- Carries a drone's camera capsule and turns it about the roll axis, 135° each way.
- Datum: front face of the front bearing; forward is plus.
- Two bearings, 15 x 24 x 5 mm, at -5 to 0 and -17 to -12, a spacer between them; an M15 x 1 nut behind.
- Encoder ring: bore 17.55, from 2.5 to 6. Motor rotor: bore 25, from 7 to 16.
- The fixed neck ends at 18. A stop slot in its end, 29 mm off the axis, takes a 2 mm pin.
- Capsule: bore 62.25, slides on from the front to a stop at 29. Three M2 screws at 21.6, at the top and 40° to each side. Rain must stay out, by an O-ring 59 x 1.5 mm.
- Two camera arms stand at 24, each on two M2 screws 11 mm apart, 24 mm left and 15.5 mm right of the axis.
- A 7 mm bundle of leads passes through.
- Load: 0.3 kg at 76, 14 g as the parachute opens.
- 200 a year.

Bearings, rotor and capsule must run true to each other, so I turn all their seats in one holding, from aluminium bar, and anodise it.

The diameters grow toward the front: 14.985, 17.5, 24.95 and 26.2 mm, then a 62 mm flange. Bearings, encoder ring and rotor slide on from behind, and the nut clamps both bearings against the 17.5 mm shoulder. The bearings' own bore is 15.00 mm and anodising adds about 0.01 mm, so on seats turned to 15.00 mm the bearings would not slide on. I turn the seats to 14.97 to 14.98 mm, which makes them 14.98 to 14.99 mm after anodising; the model has the middle, 14.985 mm.

A 10 mm bore passes the leads. The opening parachute puts 0.3 × 138 = 41 N at 76 mm, which is 78.5 mm from the front bearing's middle: about 3,200 N mm there. The 15/10 mm section has a modulus of 266 mm³, so the stress is near 12 MPa.

The flange starts 1 mm ahead of the neck. The arms' screws are therefore countersunk into its rear face, where the stop pin is pressed in too. Its floor is 5 mm thick and takes the capsule's radial screws.

In front of the floor a rim fits inside the capsule. A groove in it, 2.1 mm wide, holds an O-ring against rain. The ring does not close the arms' four screw holes, which run from the open gap behind the flange through the floor into the capsule, so I set these screws in sealant, heads included. Whoever takes an arm off seals its screws afresh.

The model, in build123d:

```python
"""Roll shaft. Z runs forward along the roll axis, X down and Y to the left; the front bearing's front face lies at z = 646."""

import math
from build123d import *

ROD_GRIP = 45
GRIP_THREAD = (6, 1, 6)
JOINER_D = 20
JOINER_BORE = 16
JOINER_START = 16
PLUG_D = 12
SHAFT_D = 5
SHAFT_END = 12
PRESSED_2 = 1.98  # reamed for a pin of 2 that is pressed in
HUB_D, HUB_AFT, HUB_FORE, HUB_BORE = 22.5, 8, 17, 10
TURNED = {
    "driver": (0, [(SHAFT_D, HUB_AFT + 0.4), (HUB_BORE - 0.05, HUB_FORE), (HUB_D, 19.5)], [(0, SHAFT_END - 1), (SHAFT_D, 19.5)]),
    "washer": (6, [(17, HUB_AFT)], [(5.2, HUB_AFT)]),
    "plug": (3, [(PLUG_D, JOINER_START), (JOINER_D - 0.5, JOINER_START + 2), (JOINER_BORE - 0.1, 38)], [(0, 22), (12, 38)]),
    "rod grip": (0, [(GRIP_THREAD[0], ROD_GRIP)], [(0, ROD_GRIP - 15), (3.1, ROD_GRIP)]),
}
COLLAR_D = 70
NECK_D = 62
CAPSULE_SCREWS, CAPSULE_SCREW_X = (140, 180, 220), 667.6  # at the top and 40 degrees to each side
ROLL_BEARING = (15, 17.9, 24, 5)
ROLL_SEAT = 14.985  # after anodising, 14.98 to 14.99: the bearings slide on
ROLL_BEARINGS_X = (629, 641)
ROLL_MOTOR_X, ROLL_MOTOR_L, NECK_WEB, FLANGE_X, FLOOR_X = 653, 9, (642, 646), 665, 670
NECK_END = 664
STOP_R = 29
SEAL_GROOVE = (59.9, 671.3, 673.4)
MOTOR_ARM_Y = 22
SENSOR_ARM_Y = -13.5
ARM_T = 4
ARM_SCREWS = (-5.5, 5.5)
AIR_BORE = 1.5
CRADLE_D = 30
TURNED |= {
    "collar": (625, [(66, 639), (COLLAR_D, 650)], [(40, 629), (60, NECK_WEB[0]), (NECK_D + 0.05, 650)]),
    "neck": (629, [(30, NECK_WEB[0]), (NECK_D, NECK_END)], [(24.03, 634), (22, 641), (24.03, NECK_WEB[1]), (52, ROLL_MOTOR_X), (54, NECK_END)]),
    "roll shaft": (623, [(ROLL_SEAT, NECK_WEB[1]), (17.5, ROLL_MOTOR_X - 1), (24.95, ROLL_MOTOR_X + ROLL_MOTOR_L), (26.2, FLANGE_X), (NECK_D, 675)], [(10, FLOOR_X), (56, 675)]),
    "roll spacer": (ROLL_BEARINGS_X[0] + ROLL_BEARING[3], [(17.7, ROLL_BEARINGS_X[1])], [(15.1, ROLL_BEARINGS_X[1])]),
    "roll nut": (624, [(22, 628.2), (17.7, 629)], [(15, 629)]),
    "pitot port": (824, [(3, 832), (5, 842)], [(AIR_BORE, 842)]),
    # another piece, along its own axis
    "cradle": (-18.7, [(5.99, SENSOR_ARM_Y), (7.1, -13), (CRADLE_D, 13), (13.95, 21.5), (7.1, MOTOR_ARM_Y), (5.99, 25.8)], [(4.05, -16.7), (0, 8), (4, 25.8)]),
}


def tan(degrees):
    return math.tan(math.radians(degrees))


def radial(angle, radius, z):
    """On a round piece: Z points outward."""
    return Rot(0, 0, angle) * Pos(radius, 0, z) * Rot(0, 90, 0)


ARM_FEET = [(z, y) for y in (MOTOR_ARM_Y + ARM_T / 2, SENSOR_ARM_Y - ARM_T / 2) for z in ARM_SCREWS]


def stepped(z, steps, way, edge=0.3):
    """Points (radius, z) along steps of (diameter, end), with every outer edge chamfered; way is 1 outside and -1 in a bore."""
    points = []
    for k, (d, end) in enumerate(steps):
        for at, into, other in ((z, 1, k - 1), (end, -1, k + 1)):
            drop = way * (d - steps[other][0]) / 2 if 0 <= other < len(steps) else 1
            size = min(edge, drop / 2, (end - z) / 3) if d and drop > 0 else 0
            points += [(d / 2 - way * size, at), (d / 2, at + into * size)][::into] if size else [(d / 2, at)]
        z = end
    return points


def profiles(name):
    z, outside, inside = TURNED[name]
    return stepped(z, outside, 1), stepped(z, inside, -1)


def half_section(name):
    outside, inside = profiles(name)
    return Plane.XZ * Face(Wire.make_polygon(outside + inside[::-1]))


def drill(diameter, depth, *places, sink=0, point=True):
    """Holes down the Z of each place, depth deep at the full diameter, and countersunk to sink."""
    r = diameter / 2
    mouth = [(sink / 2, 1), (sink / 2, 0), (r, r - sink / 2)] if sink else [(r, 1)]
    tool = Solid.revolve(Plane.XZ * Face(Wire.make_polygon([(0, 1), *mouth, (r, -depth), (0, -depth - point * r * tan(31))])), 360, Axis.Z)
    with Locations(*places):
        add(tool, mode=Mode.SUBTRACT)


def disc(diameter, z0, z1, bore=0, at=(0, 0), mode=Mode.ADD):
    solid = Solid.make_cylinder(diameter / 2, z1 - z0, Plane((*at, z0)))
    add(solid.cut(Solid.make_cylinder(bore / 2, z1 - z0, Plane((*at, z0)))) if bore else solid, mode=mode)


with BuildPart() as part:
    revolve(half_section("roll shaft"), Axis.Z)
    disc(NECK_D + 1, *SEAL_GROOVE[1:], SEAL_GROOVE[0], mode=Mode.SUBTRACT)
    drill(2.2, FLOOR_X - FLANGE_X, *(Pos(*p, FLANGE_X) * Rot(180, 0, 0) for p in ARM_FEET), sink=4.5, point=False)  # their screws are set in sealant
    drill(PRESSED_2, 3, Pos(STOP_R, 0, FLANGE_X) * Rot(180, 0, 0))
    drill(2, 6.5, *(radial(a, NECK_D / 2, CAPSULE_SCREW_X) for a in CAPSULE_SCREWS))

result = part.part
```
